The cover seals the dry motor box of a pool robot at 2 m depth (0.2 bar). Datum: the middle of the sealing face, z up.
- Box mouth: 264 × 66, corner radius 10. A seal cord runs 4 mm outside it.
- Box screws: (±22, ±43), (±108, ±43), (±142, ±25).
- Screws that hold the whole unit come up from below at (±65, ±43).
- Pump motor: 57 mm can, 0.9 kg, upright on the axis. It hangs from an 80 mm metal head that seats at z 71, with a 59 × 2 O-ring and four screws on a 73 mm circle at 45°.
- Circuit board: 72 × 56, under the roof at x -71, face at z 34, holes at ±31 and ±23 from its middle.
- Cable socket: M16 with a nut, at the +x end, z 28.
- Desiccant bag: 45 × 35 × 8, under the roof.
- Baskets stand beyond y ±50.
- 15,000 a year.

The pump motor stands much higher than the board, so the cover is a low hood with a round tower on it. A hood of full height would put much more flat wall under pressure. I mould it in PC-ABS, which is tough and stays flat at the seal.

The roof is 3 mm thick over a span of 62 mm. At 0.2 bar its stress is about 0.5 × 0.02 × 62² / 3² = 4.3 MPa. The flange is 3.5 mm thick, and box and unit screws together clamp its long sides every 43 or 44 mm. A 2 mm lip pilots the cover in the box's mouth.

The tower's 57.6 mm bore centres the motor's can, and its flat top carries the O-ring. The head's four screws go into blind bosses outside that ring, so no thread leads into the box. Bosses hang from the roof for the board, and others stand on the flange for the unit's screws.

The model, in FreeCAD:

```python
"""Box cover. The sealing face, the brief's z 0, lies on Z = 80."""

import math
import FreeCAD as App
import Part
from FreeCAD import Vector

WALL = 3
DRAFT, CORE_DRAFT = 1.0, 0.7  # on walls; on bosses, ribs and bores
PILOT, CLEAR, BOSS, PILOT_DEEP = 2.8, 3.9, 8, 12  # for 3.5 tapping screws
SMALL_PILOT = 2.3
CABLE_Z = 108
BOX_X = 132
BOX_Y = 33
BOX_R = 10
JOINT_Z = 80
BOX_FLANGE = 14.5
COVER_T = 3.5
BOX_SCREWS = [(sx * x, sy * y) for x, y in ((22, 43), (108, 43), (142, 25)) for sx in (1, -1) for sy in (1, -1)]
MOUNTS = [(sx * 65, sy * 43) for sx in (1, -1) for sy in (1, -1)]
HOOD_X = 111
HOOD_Y = 31
HOOD_TOP = 125
PUMP_Z = 151
TOWER = (57.6, 65.4)
HEAD_PCD = 73
BOARD_X = -71
BOARD_Z = 114
BOARD_HOLES = [(sx * 31, sy * 23) for sx in (1, -1) for sy in (1, -1)]
SOCKET_M = 16
X = Vector(1, 0, 0)
Z = Vector(0, 0, 1)
DOWN = Vector(0, 0, -1)
DIAGONALS = (45, 135, 225, 315)


def tan(degrees):
    return math.tan(math.radians(degrees))


def polar(r, degrees, z=0.0):
    return Vector(r * math.cos(math.radians(degrees)), r * math.sin(math.radians(degrees)), z)


def rod(at, way, d, length, draft=0.0):
    """A round boss or core pin, d across at its root, that narrows along its way by the draft."""
    if draft:
        return Part.makeCone(d / 2, d / 2 - length * tan(draft), length, at, way)
    return Part.makeCylinder(d / 2, length, at, way)


def pilot(at, way, d, depth):
    """The cored hole for a tapping screw, d across half way down."""
    return rod(at, way, d + depth * tan(CORE_DRAFT), depth, CORE_DRAFT)


def outline(at, w, h, r=0.0):
    """A level rectangle round a point, with round corners."""
    x, y = w / 2 - r, h / 2 - r
    corners = [at + Vector(x, y, 0), at + Vector(-x, y, 0), at + Vector(-x, -y, 0), at + Vector(x, -y, 0)]
    if not r:
        return Part.makePolygon(corners + corners[:1])
    edges = []
    for i, corner in enumerate(corners):
        start = 90 * i
        edges.append(Part.makeCircle(r, corner, Z, start, start + 90))
        side = polar(r, start + 90)
        edges.append(Part.makeLine(corner + side, corners[(i + 1) % 4] + side))
    return Part.Wire(edges)


def pad(at, way, w, h, length, r=0.0, draft=0.0, turn=0.0):
    """An upright rectangular boss, rib or pocket with round corners, that narrows along its way; w lies at turn degrees from X."""
    inset = length * tan(draft)
    root = outline(at, w, h, r)
    tip = outline(at + way * length, w - 2 * inset, h - 2 * inset, r - inset if r else 0)
    block = Part.makeLoft([root, tip], True, True)
    if turn:
        block.rotate(at, Z, turn)
    return block


def box_pad(z, way, grow, length, draft=0.0):
    """The outline of the box's mouth, grown all round."""
    return pad(Vector(0, 0, z), way, 2 * (BOX_X + grow), 2 * (BOX_Y + grow), length, BOX_R + grow, draft)


def hood(grow, z, top):
    """The cover's raised part, grown from its inside."""
    lean = (z - JOINT_Z) * tan(DRAFT)
    body = pad(Vector(0, 0, z), Z, 2 * (HOOD_X + grow - lean), 2 * (HOOD_Y + grow - lean), top - z, 5 + grow, DRAFT)
    rim = [e for e in body.Edges if e.CenterOfMass.z > top - 0.01]
    return body.makeFillet(1.5 + grow, rim)


def socket_hole():
    return rod(Vector(HOOD_X - 2, 0, CABLE_Z), X, SOCKET_M + 0.3, 90)


ceiling = HOOD_TOP - WALL
pump_face = Vector(0, 0, PUMP_Z)

cover = box_pad(JOINT_Z, Z, BOX_FLANGE, COVER_T, 2)
cover = cover.fuse([hood(WALL, JOINT_Z + 1, HOOD_TOP), rod(pump_face, DOWN, TOWER[1], PUMP_Z - ceiling + 2, -CORE_DRAFT)]).removeSplitter()
cover = cover.fuse(box_pad(JOINT_Z, DOWN, -0.25, 2, 6).cut(box_pad(JOINT_Z, DOWN, -1.9, 2, -DRAFT))).removeSplitter()  # pilot in the box's mouth

bosses = []
for a in DIAGONALS:  # their holes are blind, and lie outside the head's O-ring
    bosses.append(rod(polar(HEAD_PCD / 2, a, PUMP_Z), DOWN, BOSS - 0.4, PUMP_Z - ceiling, -CORE_DRAFT))
    bosses.append(pad(polar(HEAD_PCD / 2 - 3, a, PUMP_Z), DOWN, 5, 5, PUMP_Z - ceiling, 0, -CORE_DRAFT, a))
bosses += [rod(Vector(x, y, JOINT_Z + COVER_T), Z, BOSS, 9.5, CORE_DRAFT) for x, y in MOUNTS]
cover = cover.fuse(bosses).removeSplitter()

cover = cover.cut(hood(0, JOINT_Z - 3, ceiling))
cover = cover.cut(rod(pump_face, DOWN, TOWER[0], PUMP_Z - ceiling + 2, -CORE_DRAFT))  # the motor's can pilots the head in this bore
holes = []
for a in DIAGONALS:
    holes.append(pilot(polar(HEAD_PCD / 2, a, PUMP_Z), DOWN, PILOT, PILOT_DEEP + 1.5))
    holes.append(rod(polar(HEAD_PCD / 2, a, ceiling - 1), Z, 4, 13.5, CORE_DRAFT))
cover = cover.cut(holes).removeSplitter()

cover = cover.fuse([rod(Vector(BOARD_X + x, y, ceiling), DOWN, 6.5, ceiling - BOARD_Z, CORE_DRAFT) for x, y in BOARD_HOLES]).removeSplitter()
holes = [pilot(Vector(BOARD_X + x, y, BOARD_Z), Z, SMALL_PILOT, 8.6) for x, y in BOARD_HOLES]
holes += [pilot(Vector(x, y, JOINT_Z), Z, PILOT, 10.5) for x, y in MOUNTS]
holes += [rod(Vector(x, y, JOINT_Z), Z, CLEAR, COVER_T, -CORE_DRAFT) for x, y in BOX_SCREWS]
holes.append(socket_hole())
cover = cover.cut(holes).removeSplitter()

result = cover
Part.show(result)
```
